Roof, front and rear wall of a reflow oven's chamber, heated by 800 W. x is from the middle plane, y back from the case front, z up from the bench.
- Side walls stand at x = ±122. Their 12 mm flanges meet the roof at z = 101.5 and the rear wall at y = 216.
- 12 mm of insulation covers the outside. The display's frame comes down to z = 110 at y = 19.
- The shut door's hot face is at y = 19, its top at z = 72.5, its window's top at z = 66. Leave a 0.5 mm gap.
- A fan in a 124 mm wide shroud behind the rear wall draws air out; heaters at z = 86 must not shine on it.
- Slides (x = ±94 to 104, up to z = 34.5) and strikers (to x = ±112, z = 23) pass the rear wall.
- The roof takes M6 sensor bushes at x = ±40, y = 114, and a cut-out's M3 screws at x = -82 and -58, y = 159.
- It must heat at 1 °C/s; only 200 W is spare for losses.
- 3,000 a year.

Heating rate decides the gauge. The sheet is about 244 x 309 mm, so at 0.5 mm it weighs 0.30 kg and takes 0.30 x 500 = 150 W at 1 °C/s. At 0.8 mm it would take 90 W more, nearly half of what is kept for losses. Bright stainless 304 also returns the heaters' stray radiation to the boards.

Rear wall, roof, slope and lintel are one strip with four straight bends, turret-punched and folded, so it has no welded seam of its own. The front slopes at 45°. A square corner with its insulation would reach z = 114 and run into the display.

The lintel stands at y = 19.5 and ends at z = 68: it overlaps the door's top by 4.5 mm and leaves the window free. A 5 mm lip stiffens its long edge.

Five louvres in the rear wall, 96 mm long, stand 5 mm into the chamber and open downward. All their mouths lie below the heaters, so no direct ray reaches the fan. Notches at the foot clear the slides by 1 mm a side.

The model, in build123d:

```python
"""Liner hood."""

from build123d import *

SIDES = (-1, 1)
STEEL = 1.0
CLEAR = {2: 2.4, 2.5: 2.9, 3: 3.4, 3.5: 4, 4: 4.5}
FOOT_H = 12
SEAM_Z = 75
FLOOR_Z = FOOT_H + STEEL
CHAMBER_HALF = 122
MOUTH_Y = 19.5
HOOD_T, LINTEL_Z, LINTEL_LIP, ROOF_Z, CHAMBER_Y = 0.5, 68, 5, 102, 216.5
EAVE_Z, SKIRT_Z = SEAM_Z + STEEL, FLOOR_Z + HOOD_T
KNEE_Y = MOUTH_Y + ROOF_Z - EAVE_Z
LOUVRE_L, LOUVRE_W, LOUVRE_H, LOUVRE_PITCH, LOUVRES, LOUVRE_Z = 96, 8, 5, 11, 5, 60
LOUVRE_ROWS = [(k - (LOUVRES - 1) / 2) * LOUVRE_PITCH for k in range(LOUVRES)]
PASS_W, PASS_Z, STRIKER_PASS_X, STRIKER_PASS_Z = 12, 37, 113.5, 25  # openings for slides and strikers in the rear wall; no finger passes beside them
MIDDLE_Y = 114
HEATER_PITCH = 90
HEATER_Y = [MIDDLE_Y + s * HEATER_PITCH / 2 for s in SIDES]
SENSORS = [(s * 40, MIDDLE_Y) for s in SIDES]
BUSH_HOLE = 6.4
CUTOUT_X, CUTOUT_Y, CUTOUT_PITCH = -70, HEATER_Y[1], 24  # right over the rear heater, where the roof heats fastest
CUTOUT_SCREWS = [(CUTOUT_X + s * CUTOUT_PITCH / 2, CUTOUT_Y) for s in SIDES]
SLIDE_T = 10
SLIDE_X = 94
RUNNER_X = SLIDE_X + SLIDE_T


def folded(corners, t, radius=None):
    """Section of a sheet that runs along the corners and lies to their left."""
    line, radius = [Vector(*c) for c in corners], radius or t
    ways = [(b - a).normalized() for a, b in zip(line, line[1:])]
    lefts = [Vector(-w.Y, w.X) for w in ways]
    other = [p + (a + b) * (t / (1 + a.dot(b))) for p, a, b in zip(line, lefts[:1] + lefts, lefts + lefts[-1:])]
    with BuildSketch() as section:
        Polygon(*line, *other[::-1], align=None)
        for k in range(1, len(line) - 1):
            inner, outer = (other[k], line[k]) if ways[k - 1].cross(ways[k]).Z > 0 else (line[k], other[k])
            fillet(section.vertices().sort_by_distance(inner)[0], radius)
            fillet(section.vertices().sort_by_distance(outer)[0], radius + t)
    return section.sketch


def across(y):
    """The upright plane at y, with x and z as in the product; its normal points to the front."""
    return Plane.XZ.offset(-y)


def louvre_form():
    """The room under one louvre's outer face: it stands out to the front and opens downward."""
    with BuildPart() as form:
        with BuildSketch(Plane.YZ):
            Polygon((0, -LOUVRE_W / 2), (0, LOUVRE_W / 2), (-LOUVRE_H, -LOUVRE_W / 2), align=None)
        extrude(amount=LOUVRE_L / 2, both=True)
        with BuildSketch():
            Polygon((LOUVRE_L / 2, 0), (-LOUVRE_L / 2, 0), (LOUVRE_H - LOUVRE_L / 2, -LOUVRE_H), (LOUVRE_L / 2 - LOUVRE_H, -LOUVRE_H), align=None)
        extrude(amount=LOUVRE_W, both=True, mode=Mode.INTERSECT)
    return form.part


def rear_passes():
    """Notches up from the floor: one over each slide, and a low one for the striker beside it."""
    with BuildSketch() as notches:
        with GridLocations(2 * SLIDE_X + SLIDE_T, 0, 2, 1):
            Rectangle(PASS_W, PASS_Z, align=(Align.CENTER, Align.MIN))
        with Locations((RUNNER_X, 0)):
            Rectangle(STRIKER_PASS_X - RUNNER_X, STRIKER_PASS_Z, align=Align.MIN)
        mirror(about=Plane.YZ)
    return notches.sketch


form = louvre_form()
with BuildPart() as hood:
    corners = [(CHAMBER_Y, SKIRT_Z), (CHAMBER_Y, ROOF_Z), (KNEE_Y, ROOF_Z), (MOUTH_Y, EAVE_Z), (MOUTH_Y, LINTEL_Z), (MOUTH_Y + LINTEL_LIP, LINTEL_Z)]
    extrude(Plane.YZ * folded(corners, HOOD_T), CHAMBER_HALF, both=True)
    with Locations([(0, CHAMBER_Y - HOOD_T, LOUVRE_Z + row) for row in LOUVRE_ROWS]):
        add(form)
    with Locations([(0, CHAMBER_Y, LOUVRE_Z + row) for row in LOUVRE_ROWS]):
        add(form, mode=Mode.SUBTRACT)
    extrude(across(CHAMBER_Y) * rear_passes(), HOOD_T, mode=Mode.SUBTRACT)
    with BuildSketch(Plane.XY.offset(ROOF_Z)):
        with Locations(SENSORS):
            Circle(BUSH_HOLE / 2)
        with Locations(CUTOUT_SCREWS):
            Circle(CLEAR[3] / 2)
    extrude(amount=-HOOD_T, mode=Mode.SUBTRACT)

result = hood.part
```
